Two crank shafts of a surgical arm run between a pair of side plates; this one also carries their brakes and encoders. The datum is the rear crank axis at the plate's inner face. The front crank axis is 170 mm ahead.

- On each crank axis: a 15 × 28 × 7 mm bearing, flush inside. The shaft's end, 17 mm across, stands 2 mm past it.
- 64.5 mm below each: a 10 mm pinion shaft in a 10 × 22 × 6 mm bearing, flush inside, running on into the brake.
- Brake: 56 mm square flange seated 20 mm out, four M4 on a 46 mm square, 20 N m.
- Encoder board: 42 × 24 mm, seated 11.5 mm out, two M2.5 35 mm apart, under a cover. Its lead leaves rearward, 5 mm below the crank axis. The cover has two M3 screws: one 17 mm behind and 17.5 mm above that axis, the other as far ahead and below.
- Cradle beam: 15 mm high, centred 107.5 mm below the cranks. M6 screws 15 mm behind and 45, 125 and 185 mm ahead; 6 mm dowels 15 and 155 mm ahead.
- Pinion bearing load: 140 N driving, 370 N at the brake's limit.
- Ten a year.

Everything here hangs on four parallel bores, so the plate is milled from one piece of 6061-T6, 20 mm thick. The bearing seats are all cut from the inner face in one setting, which keeps the 64.5 mm gear centres true.

Two lugs 60 mm wide rise from a 15 mm strip that matches the beam. The space between them is left open to save weight. Each crank bearing seat is 7 mm deep and the encoder's pocket 8.5 mm, so 4.5 mm of metal parts them, bored 24 mm to pass the shaft's end. A groove 6 mm wide takes the lead to the lug's edge.

The brake's 20 N m reaches the plate through four M4 screws on a 32.5 mm radius, at 154 N each. Under the brake's flange a ring pocket from 30 to 50 mm diameter, 12 mm deep, removes about 40 g per lug and leaves metal round the pinion bearing. The beam screws' heads are sunk 8 mm.

The part in FreeCAD (millimetres):

```python
"""Brake plate. The cradle's far side; its outer face is at z = 0."""

import math
import FreeCAD as App
import Part
from FreeCAD import Vector

SPAN = 170
LEAD, SMALL_LEAD = 0.5, 0.3  # lead-in chamfers
TIGHT, EASY = -0.02, 0.02  # added to a hole that grips a dowel or bearing, and to one that slips over a dowel
PIN_D = 15
CRADLE_FOOT = -115
BEAM_T = 15
LUG_W, LUG_T = 60, 20
SIDE_SCREWS, SIDE_DOWELS = (15, -45, -125, -185), (-15, -155)  # along x
CRANK_BEARING = (PIN_D, 28, 7)
PINION_BEARING = (10, 22, 6)
MODULE = 1.5
GEAR_Z = 72
PINION_Z = 14
CENTRES = MODULE * (GEAR_Z + PINION_Z) / 2
BRAKE_BOLT = 23
BRAKE_RELIEF = (30, 50, 12)  # a ring pocket in the lug, under each brake: from, to, depth
ENCODER_POCKET = (46, 28, 8.5)
ENCODER_SCREW = 17.5
COVER_SCREW = (17, 17.5)
ENCODER_LEAD = -5
LEAD_WAY = (6, 5)
CRANK_SHOULDER = 24
PINION_SHOULDER = 18
THREAD = {2: 0.4, 2.5: 0.45, 3: 0.5, 4: 0.7, 5: 0.8, 6: 1, 8: 1.25}  # metric coarse pitches
CLEAR = {2: 2.4, 2.5: 2.9, 3: 3.4, 4: 4.5, 5: 5.5, 6: 6.6, 8: 9}
CAP_HEAD = {2: 4.3, 2.5: 5, 3: 6.5, 4: 8, 6: 11, 8: 15}


def both_sides(points):
    return [(side * x, y) for x, y in points for side in (1, -1)]


def on_top(piece, points, z):
    return [piece.translated(Vector(x, y, z)) for x, y in points]


def from_below(piece, points, z):
    turned = piece.rotated(Vector(0, 0, 0), Vector(1, 0, 0), 180)
    return [turned.translated(Vector(x, y, z)) for x, y in points]


def section(points):
    """Half of a turned piece, from (radius, z) corners."""
    corners = [Vector(r, 0, z) for r, z in points]
    return Part.Face(Part.makePolygon(corners + corners[:1]))


def hole(*steps, point=False):
    """A stepped hole from z = 0 down. A step is (diameter, depth) or (diameter, depth, lead-in)."""
    corners, top = [(0, 0)], 0
    for d, depth, *lead in steps:
        corners += [(d / 2 + lead[0], -top), (d / 2, -top - lead[0])] if lead else [(d / 2, -top)]
        corners.append((d / 2, -depth))
        top = depth
    corners.append((0, -top - (d / 2 * math.tan(math.radians(20)) if point else 0)))
    return section(corners).revolve(Vector(0, 0, 0), Vector(0, 0, 1), 360)


def tapped(m, depth):
    return hole((m, depth), (m - THREAD[m], depth + 3 * THREAD[m]), point=True)


def dowel_hole(d, depth, fit):
    return hole((d + fit, depth, SMALL_LEAD), (d - 0.2, depth + 1), point=True)


def counterbored(m, through, deep=None):
    return hole((CAP_HEAD[m], deep or m + 0.5), (CLEAR[m], through))


def pocket(x0, x1, y0, y1, z0, z1, radius=6):
    room = Part.makeBox(x1 - x0, y1 - y0, z1 - z0, Vector(x0, y0, z0))
    uprights = [e for e in room.Edges if abs(e.Vertexes[0].Z - e.Vertexes[1].Z) > 0.01]
    return room.makeFillet(radius, uprights)


BRAKE_BOLTS = both_sides([(BRAKE_BOLT, BRAKE_BOLT), (BRAKE_BOLT, -BRAKE_BOLT)])
BEAM_TOP = CRADLE_FOOT + BEAM_T
LUG_XS = (0, -SPAN)
SIDE_Y = CRADLE_FOOT + BEAM_T / 2


def side_plate():
    """Two lugs on a strip. X runs rearward from the rear crank axis, Y is up."""
    r = LUG_W / 2
    fillet = 4.5
    near = fillet * (1 - math.sqrt(0.5))  # from the corner's sides to the middle of its fillet

    def line(a, b):
        return Part.LineSegment(Vector(*a), Vector(*b)).toShape()

    def arc(a, b, c):
        return Part.Arc(Vector(*a), Vector(*b), Vector(*c)).toShape()

    outline = Part.Wire([
        line((-SPAN - r, 0), (-SPAN - r, CRADLE_FOOT)),
        line((-SPAN - r, CRADLE_FOOT), (r, CRADLE_FOOT)),
        line((r, CRADLE_FOOT), (r, 0)),
        arc((r, 0), (0, r), (-r, 0)),
        line((-r, 0), (-r, BEAM_TOP + fillet)),
        arc((-r, BEAM_TOP + fillet), (-r - near, BEAM_TOP + near), (-r - fillet, BEAM_TOP)),
        line((-r - fillet, BEAM_TOP), (-SPAN + r + fillet, BEAM_TOP)),
        arc((-SPAN + r + fillet, BEAM_TOP), (-SPAN + r + near, BEAM_TOP + near), (-SPAN + r, BEAM_TOP + fillet)),
        line((-SPAN + r, BEAM_TOP + fillet), (-SPAN + r, 0)),
        arc((-SPAN + r, 0), (-SPAN, r), (-SPAN - r, 0)),
    ])
    return Part.Face(outline).extrude(Vector(0, 0, LUG_T))


COVER_BOLTS = [(COVER_SCREW[0], COVER_SCREW[1]), (-COVER_SCREW[0], -COVER_SCREW[1])]

w, h, deep = ENCODER_POCKET
plate = side_plate()
cuts = []
for x in LUG_XS:
    cuts += on_top(hole((CRANK_BEARING[1] + TIGHT, CRANK_BEARING[2], LEAD), (CRANK_SHOULDER, LUG_T)), [(x, 0)], LUG_T)
    cuts += on_top(hole((PINION_BEARING[1] + TIGHT, PINION_BEARING[2], LEAD), (PINION_SHOULDER, LUG_T)), [(x, -CENTRES)], LUG_T)
    cuts.append(pocket(x - w / 2, x + w / 2, -h / 2, h / 2, 0, deep, 4))
    relief = Part.makeCylinder(BRAKE_RELIEF[1] / 2, BRAKE_RELIEF[2], Vector(x, -CENTRES, 0))
    cuts.append(relief.cut(Part.makeCylinder(BRAKE_RELIEF[0] / 2, BRAKE_RELIEF[2], Vector(x, -CENTRES, 0))))
    cuts.append(pocket(x, x + LUG_W, ENCODER_LEAD - LEAD_WAY[0] / 2, ENCODER_LEAD + LEAD_WAY[0] / 2, 0, LEAD_WAY[1], 2.4))  # way for the encoder's lead
    cuts += from_below(tapped(2.5, 6), [(x + side * ENCODER_SCREW, 0) for side in (1, -1)], deep)
    cuts += from_below(tapped(3, 7), [(x + u, v) for u, v in COVER_BOLTS], 0)
    cuts += from_below(tapped(4, 10), [(x + u, v - CENTRES) for u, v in BRAKE_BOLTS], 0)
cuts += from_below(counterbored(6, LUG_T, 8), [(x, SIDE_Y) for x in SIDE_SCREWS], 0)
cuts += on_top(dowel_hole(6, 11, EASY), [(x, SIDE_Y) for x in SIDE_DOWELS], LUG_T)
for piece in cuts:
    plate = plate.cut(piece)

result = plate.removeSplitter()
Part.show(result)
```
